This plate joins the four motors of a small quadcopter and carries its battery on top and its circuit boards below. Positions are from the plate's centre, x to the right, y toward the nose.

- Motors at (±86.6, ±86.6): M3 screws from below on 16 or 19 mm circles, lying on the x and y directions; the shaft end stands out below the motor. Each motor is about 28 mm across and lifts 12 N.
- Boards: four M3 screws on 30.5 x 30.5 mm, under the battery.
- Four posts below, with M3 threads at (±17.5, 36) and (±17.5, −60). The battery may cover the front pair. The posts rise past the plate behind y −63.2 and ahead of y 42.
- Battery: 230 g, on a 20 mm strap; its lead passes down at the tail.
- Two antenna tubes, up to 3.5 mm, pass down near the tail, ahead of the tail plate, which stands upright under this one with its front face at y −57.85.
- Motor wires are tied along the way to each motor, and the motors need a guard against side knocks.
- Room: 250 x 250 mm.
- 1,500 a year.

Thrust bends each arm on a lever of up to 88.6 mm. An arm 15 mm wide and 4 mm thick has a modulus of 40 mm³, so it sees 12 × 88.6 / 40 = 27 MPa. Across a front board screw's hole it is about 35 MPa. The listed phenolic laminate carries both. A 100 N crash knock at a motor would give 221 MPa, which it does not, so plates that fly are cut from carbon and epoxy with the fibres along the arms.

Either sheet is routed in one outline, with inside corners of 1.1 mm or more for a 2 mm cutter. Four radial slots a motor serve both bolt circles. Two prongs reach 23.4 mm from each motor axis, past the motor's 14 mm radius. A 9 mm notch between two horns holds the wire tie.

Board screws and front post screws are counterbored 1.5 mm, which leaves 2.5 mm under the heads. Strap slots are 24 x 2.5 mm. Windows lighten the deck and leave an X of material between the arms.

CAD program (FreeCAD, mm):

```python
"""Main plate."""

import math
import FreeCAD as App
import Part
from FreeCAD import Vector

MAIN_T = 4
BRACKET_T, BRACKET_X = 5.5, 17.5
OUTER_X = BRACKET_X + BRACKET_T / 2
NOSE_SCREW_Y, TAIL_SCREW_Y = 36, -60
NOSE_EAR_Y, TAIL_EAR_Y = 40, -63
NOSE_EDGE_Y, TAIL_EDGE_Y = 36, -61.5
INSIDE_R = 1.1  # inside corner for a 2 mm cutter
M3_CLEAR = 3.2
SINK_D, SINK_DEPTH = 6.2, 1.5
STACK = 30.5  # flight controller standard: 30.5 x 30.5, M3
WHEELBASE = 245
REACH = WHEELBASE / 2
ARM_W, MOTOR_PAD_R = 15, 14
FLARE_R, NECK_R = 50, 4
NOTCH_FROM, NOTCH_TO, NOTCH_V, HORN_V, HORN_TIP_R = 92, 101, 6.7, 11.8, 0.4
PRONG_ANGLE = 45
PRONG = [(10, -3.5, 0), (19.5, -3.1, 12), (23.4, -1.7, 2.3), (23.4, 1.7, 2.3), (19.5, 3.1, 12), (10, 3.5, 0)]
MOTOR_BOLTS = (15.5, 19.5)  # 22xx motor base: M3, 16 and 19 across
SHAFT_HOLE_L, SHAFT_HOLE_W = 10, 7
WAIST_X = 24
STRAP_X, STRAP_L, STRAP_W = 20.75, 24, 2.5  # 20 mm battery strap
NOSE_EARS = [(OUTER_X, NOSE_EAR_Y, 1), (13.5, NOSE_EAR_Y, 2), (7, NOSE_EDGE_Y, 3)]
DECK = [(13.6, TAIL_EDGE_Y, INSIDE_R), (15, TAIL_EAR_Y, 0.5), (OUTER_X, TAIL_EAR_Y, 0.5), (OUTER_X, -20, 0), (WAIST_X, -20, 0), (WAIST_X, 34.4, 0), *NOSE_EARS]
CROTCH_R = 2
LEAD_NOTCH_W, LEAD_NOTCH_Y = 8, -54.5
TUBE_HOLE_D, TUBE_HOLE_X, TUBE_HOLE_Y = 4, 10, -56  # antenna tubes to 3.5 pass down ahead of the tail plate
DECK_FRONT_WINDOW = [(6.4, 21.5, 1.5), (6.4, 28.5, 2), (3.8, 31.7, 1.5)]
DECK_REAR_WINDOW = [(8.3, -49.5, 1.5), (8.3, -40.5, 2), (13, -37.5, 1.5), (13, -34, 1.5), (8.3, -32, 2), (8.3, -27.5, 1.5)]
DECK_TRIANGLE = (5.8, 13.6)  # apex and base, from the centre
FRAME_SCREWS = [(side * BRACKET_X, y) for y in (NOSE_SCREW_Y, TAIL_SCREW_Y) for side in (1, -1)]
STACK_HOLES = [(a * STACK / 2, b * STACK / 2) for a in (1, -1) for b in (1, -1)]
ARM_ANGLES = (45, 135, 225, 315)

ORIGIN, Y, Z = Vector(0, 0, 0), Vector(0, 1, 0), Vector(0, 0, 1)


def symmetric(half):
    """The whole outline from its right half."""
    return half + [(-x, y, r) for x, y, r in reversed(half) if x]


def upright(solid):
    """The edges that run through the thickness."""
    return [e for e in solid.Edges if e.BoundBox.ZLength > MAIN_T / 2]


def nearest(solid, *points):
    """The upright edge nearest to each point."""
    edges = upright(solid)
    return [min(edges, key=lambda e: math.hypot(e.CenterOfMass.x - x, e.CenterOfMass.y - y)) for x, y in points]


def outline(corners):
    """A plate through the corners, each rounded by its radius."""
    points = [Vector(x, y, 0) for x, y, _ in corners]
    ends, arcs = [], []
    for i, (_, _, radius) in enumerate(corners):
        p = points[i]
        if not radius:
            ends.append((p, p))
            arcs.append(None)
            continue
        u = (points[i - 1] - p).normalize()
        v = (points[(i + 1) % len(points)] - p).normalize()
        half = u.getAngle(v) / 2
        setback = radius / math.tan(half)
        start, end = p + u * setback, p + v * setback
        middle = p + (u + v).normalize() * (radius / math.sin(half) - radius)
        ends.append((start, end))
        arcs.append(Part.Arc(start, middle, end).toShape())
    edges = []
    for i, arc in enumerate(arcs):
        if arc:
            edges.append(arc)
        edges.append(Part.makeLine(ends[i][1], ends[(i + 1) % len(ends)][0]))
    return Part.Face(Part.Wire(edges)).extrude(Vector(0, 0, MAIN_T))


def slot(length, width):
    """A slot along x, centred on the origin, by its overall length."""
    r = width / 2
    c = length / 2 - r
    edges = [
        Part.makeLine(Vector(-c, -r, 0), Vector(c, -r, 0)),
        Part.Arc(Vector(c, -r, 0), Vector(c + r, 0, 0), Vector(c, r, 0)).toShape(),
        Part.makeLine(Vector(c, r, 0), Vector(-c, r, 0)),
        Part.Arc(Vector(-c, r, 0), Vector(-c - r, 0, 0), Vector(-c, -r, 0)).toShape(),
    ]
    return Part.Face(Part.Wire(edges)).extrude(Vector(0, 0, MAIN_T))


def triangle(apex, base):
    """One of the four windows round the X web."""
    return [(apex, 0, INSIDE_R), (base, apex - base, INSIDE_R), (base, base - apex, INSIDE_R)]


def make_arm():
    """One arm along +x: shank, horns, motor pad and two prongs."""
    half = ARM_W / 2
    shank = [(0, -half, 0), (REACH, -half, 0), (REACH, 0, 0), (NOTCH_TO + HORN_V, 0, 0),
             (NOTCH_TO, HORN_V, HORN_TIP_R), (NOTCH_TO, NOTCH_V, INSIDE_R), (NOTCH_FROM, NOTCH_V, INSIDE_R), (NOTCH_FROM, HORN_V, HORN_TIP_R),
             (NOTCH_FROM - HORN_V + half, half, INSIDE_R), (0, half, 0)]
    # the seam of the pad lies inside the shank
    pad = Part.makeCylinder(MOTOR_PAD_R, MAIN_T).rotated(ORIGIN, Z, 180).translated(Vector(REACH, 0, 0))
    arm = outline(shank).fuse(pad).removeSplitter()
    arm = arm.makeFillet(FLARE_R, nearest(arm, (REACH - MOTOR_PAD_R, -half)))
    arm = arm.makeFillet(NECK_R, nearest(arm, (REACH - MOTOR_PAD_R, half / 2)))
    prongs = [outline(PRONG).rotated(ORIGIN, Z, angle).translated(Vector(REACH, 0, 0)) for angle in (-PRONG_ANGLE, PRONG_ANGLE)]
    arm = arm.fuse(prongs).removeSplitter()
    roots = [e for e in upright(arm)
             if e.CenterOfMass.x > REACH
             and abs(math.hypot(e.CenterOfMass.x - REACH, e.CenterOfMass.y) - MOTOR_PAD_R) < 0.01]
    return arm.makeFillet(INSIDE_R, roots)


def motor_seat():
    """Shaft hole and four bolt slots of the arm along +x."""
    seat = [slot(SHAFT_HOLE_L, SHAFT_HOLE_W)]
    for i in range(4):
        bolt = slot((MOTOR_BOLTS[1] - MOTOR_BOLTS[0]) / 2 + M3_CLEAR, M3_CLEAR)
        bolt.translate(Vector(sum(MOTOR_BOLTS) / 4, 0, 0))
        seat.append(bolt.rotated(ORIGIN, Z, PRONG_ANGLE + 90 * i))
    return [s.translated(Vector(REACH, 0, 0)) for s in seat]


def main_outline():
    """Deck and four arms; the horns face the nose and the tail."""
    root = ARM_W / math.sqrt(2)
    arm = make_arm()
    flipped = arm.mirror(ORIGIN, Y)
    arms = [shape.rotated(ORIGIN, Z, angle) for shape, angle in zip((arm, flipped, arm, flipped), ARM_ANGLES)]
    plan = outline(symmetric(DECK)).fuse(arms).removeSplitter()
    for side in (1, -1):
        crotches = (OUTER_X, -OUTER_X - root), (WAIST_X, root - WAIST_X), (WAIST_X, WAIST_X - root), (WAIST_X, WAIST_X + root)
        plan = plan.makeFillet(CROTCH_R, nearest(plan, *[(side * x, y) for x, y in crotches]))
    notch = slot(2 * (LEAD_NOTCH_Y - TAIL_EDGE_Y), LEAD_NOTCH_W).rotated(ORIGIN, Z, 90)
    plan = plan.cut(notch.translated(Vector(0, TAIL_EDGE_Y, 0)))
    return plan.makeFillet(1, nearest(plan, (LEAD_NOTCH_W / 2, TAIL_EDGE_Y), (-LEAD_NOTCH_W / 2, TAIL_EDGE_Y)))


plate = main_outline()

openings = []
for angle in ARM_ANGLES:
    openings += [s.rotated(ORIGIN, Z, angle) for s in motor_seat()]
for i in range(4):
    openings.append(outline(triangle(*DECK_TRIANGLE)).rotated(ORIGIN, Z, 90 * i))
openings.append(outline(symmetric(DECK_FRONT_WINDOW)))
openings.append(outline(symmetric(DECK_REAR_WINDOW)))
for x in (STRAP_X, -STRAP_X):
    openings.append(slot(STRAP_L, STRAP_W).rotated(ORIGIN, Z, 90).translated(Vector(x, 0, 0)))
plate = plate.cut(openings)

holes = [Part.makeCylinder(M3_CLEAR / 2, MAIN_T + 2, Vector(x, y, -1)) for x, y in STACK_HOLES + FRAME_SCREWS]
for x in (TUBE_HOLE_X, -TUBE_HOLE_X):
    holes.append(Part.makeCylinder(TUBE_HOLE_D / 2, MAIN_T + 2, Vector(x, TUBE_HOLE_Y, -1)))
plate = plate.cut(holes)
sinks = [Part.makeCylinder(SINK_D / 2, SINK_DEPTH + 1, Vector(x, y, MAIN_T - SINK_DEPTH)) for x, y in STACK_HOLES + FRAME_SCREWS[:2]]
plate = plate.cut(sinks)

result = plate
Part.show(result)
```
